Background: a chest's lid is a rim of four sides round a flat top. This is the short side, two to a lid, 400 a year. Depths are from the outer face, heights from the lower edge.

- The rim is 265 mm over its long sides, which are 20 mm thick, 50 mm high and mitred at the corners.
- The top's edge is 12 mm thick, lies flush with the rim and reaches to 14.1 mm from the outer face.
- Below, the case has a lip 6 mm high whose outer face is 12 mm deep. The lid must drop over it easily with about 1 mm at the side, and must not rest on it.
- The case's depth changes with the seasons; the lid's should not.
- 3.5 x 12 screws hold 3 mm guards 19 mm from each corner at height 37.5, and a 1 mm clip at the middle, height 35.5.
- The corners get knocked.

A mahogany strip with its grain along the length keeps the lid's depth constant. It is planed to 20 x 50 mm, mitred at both ends and routed.

The lower rebate leaves a skirt 11 mm thick, 1 mm clear of the lip, and at 6.5 mm high it leaves 0.5 mm above it. A 30 degree bevel, 3 mm high, inside the skirt leads it over the lip. The upper rebate is 12 mm deep and 6 mm wide for the top, with a 1 mm bevel at its edge that hides the joint.

Glue alone is weak on a mitre's end grain, so each corner has two 6 mm dowels, at heights 14 and 28, between the two rebates. They cross the mitre 15 mm in from the outer face. Their holes are 13 mm deep and end under 4 mm from that face; on the middle of the thickness, at 10 mm, they would break through it. The screw pilots are 9 and 11 mm deep.

The part in CadQuery (millimetres):

```python
"""Lid end."""

from math import radians, tan
import cadquery as cq

D = 265
T = 20  # thickness of the rim
LAP = 12  # from the case's outer face to its lip
LIP = 6
BREAK = 1  # chamfer on the outer edges
GAP = 1  # between the skirt and the lip
ROOM = 0.5  # where two pieces must not bear
HOUSING = 6
DOWEL_L = 25
DOWEL_HOLE = 6.1
DOWEL_DEPTH = DOWEL_L / 2 + ROOM
LID_H, END_SKIRT = 50, LAP - GAP
LEAD_H, LEAD_ANGLE = 3, 30  # a bevel inside the skirt leads it over the lip
LEAD_W = LEAD_H * tan(radians(LEAD_ANGLE))
LID_REBATE = LIP + ROOM
TOP_TONGUE = 12
MITRE_IN, MITRE_Z = 15, (14, 28)  # dowels across the mitres
ROUND_PILOT = 2.5
SHORT = 12
CAST_T = 3
GUARD_SCREW = (19, 12.5)
CLIP_T = 1
CLIP_SCREW = 14.5
BOTH = (-1, 1)


def trim_screws(length, top):
    """x, height above the lower edge and fitting thickness of the screws of the guards and the clip."""
    screws = [(s * (length / 2 - GUARD_SCREW[0]), GUARD_SCREW[1], CAST_T) for s in BOTH]
    screws += [(0, CLIP_SCREW, CLIP_T)]
    return [(x, top - z, t) for x, z, t in screws]


length = D
skirt = END_SKIRT

plan = (
    cq.Workplane("XY")
    .polyline([
        (-length / 2 + BREAK, 0),
        (length / 2 - BREAK, 0),
        (length / 2 - BREAK / 2, BREAK / 2),
        (length / 2 - T, T),
        (-length / 2 + T, T),
        (-length / 2 + BREAK / 2, BREAK / 2),
    ])
    .close()
    .extrude(LID_H)
)

section = (
    cq.Workplane("YZ")
    .polyline([
        (0, 0),
        (skirt - LEAD_W, 0),
        (skirt, LEAD_H),
        (skirt, LID_REBATE),
        (T, LID_REBATE),
        (T, LID_H - TOP_TONGUE),
        (T - HOUSING, LID_H - TOP_TONGUE),
        (T - HOUSING, LID_H - BREAK),  # a quirk hides the joint round the top
        (T - HOUSING - BREAK, LID_H),
        (BREAK, LID_H),
        (0, LID_H - BREAK),
    ])
    .close()
    .extrude(length, both=True)
)

strip = plan.intersect(section)

for s in BOTH:
    mitre = cq.Plane(
        origin=(s * (length / 2 - MITRE_IN), MITRE_IN, 0), xDir=(0, 0, 1), normal=(s, 1, 0)
    )
    strip = strip.cut(
        cq.Workplane(mitre)
        .pushPoints([(z, 0) for z in MITRE_Z])
        .circle(DOWEL_HOLE / 2)
        .extrude(-DOWEL_DEPTH)
    )

for x, z, t in trim_screws(length, LID_H):
    strip = strip.cut(
        cq.Workplane("XZ").center(x, z).circle(ROUND_PILOT / 2).extrude(-(SHORT - t))
    )

result = strip
```
